- Stiffens a drum's roller bed: carries the drum's weight from the bed's two side walls to the load cell bolted under its floor.
- Datum: the middle of the bed's floor, on top; x across, y the way the drum rolls, z up.
- Side walls: inner faces at x = ±300, with a 5 mm inside bend radius at the floor.
- Rollers: seven, 50 mm in diameter, along x, axes at z = 37 and every 90 mm from y = -270 to 270. The drum stands on them at z = 62.
- Load cell bolts: at x = 51.5 and 76.5, y = ±25, with heads 13 mm across flats.
- Load: 2,450 N, half on each wall. One rib may have to take it all while the drum rolls on.
- Two per bed, two beds per cabinet: 160 a year.
- Wet with IPA at times.

The cell's bolts are off centre, so the far wall is the worst case: 1,225 N at 351 mm from the nearest bolt, or 430 N m. An upright flat bar, 10 × 50 mm, has a section modulus of 4,167 mm³ and sees 103 MPa even alone. That is half the yield of 304, before counting the bed's floor.

The free room nearest the bolts is between two rollers, at y = ±45. The gap there is 40 mm, so a 10 mm rib leaves 15 mm on each side and clears the bolt heads. At 50 mm high it ends 12 mm under the drum.

I laser-cut it from 10 mm plate, 599.7 mm long, which leaves 0.15 mm at each wall for welding. The two lower corners are cut off by 10 mm to clear the bends.

The model, in build123d:

```python
"""Bed rib. Stands between two rollers, and leads the drum's weight from the flanges of the bed to the load cell. Its corners clear the bends.
Drawn lying flat: x across the bed, y up from its floor, z through the rib's thickness."""

from build123d import *

SEAM = 0.15  # the rib stops this short of each side wall, for the weld
ROLLER_L = 600
BED_T = 5
BED_RIB = (10, 50)
ADD = Mode.ADD


def block(xs, ys, zs, mode=ADD):
    """A box; each size is (from, to), or a width about zero."""
    spans = [sorted(s) if isinstance(s, tuple) else (-s / 2, s / 2) for s in (xs, ys, zs)]
    with Locations(tuple(a for a, b in spans)):
        Box(*(b - a for a, b in spans), align=Align.MIN, mode=mode)


t, h = BED_RIB
with BuildPart() as part:
    block(ROLLER_L - 2 * SEAM, (0, h), t)
    chamfer(part.edges().filter_by(Axis.Z).group_by(Axis.Y)[0], 2 * BED_T)

result = part.part
```
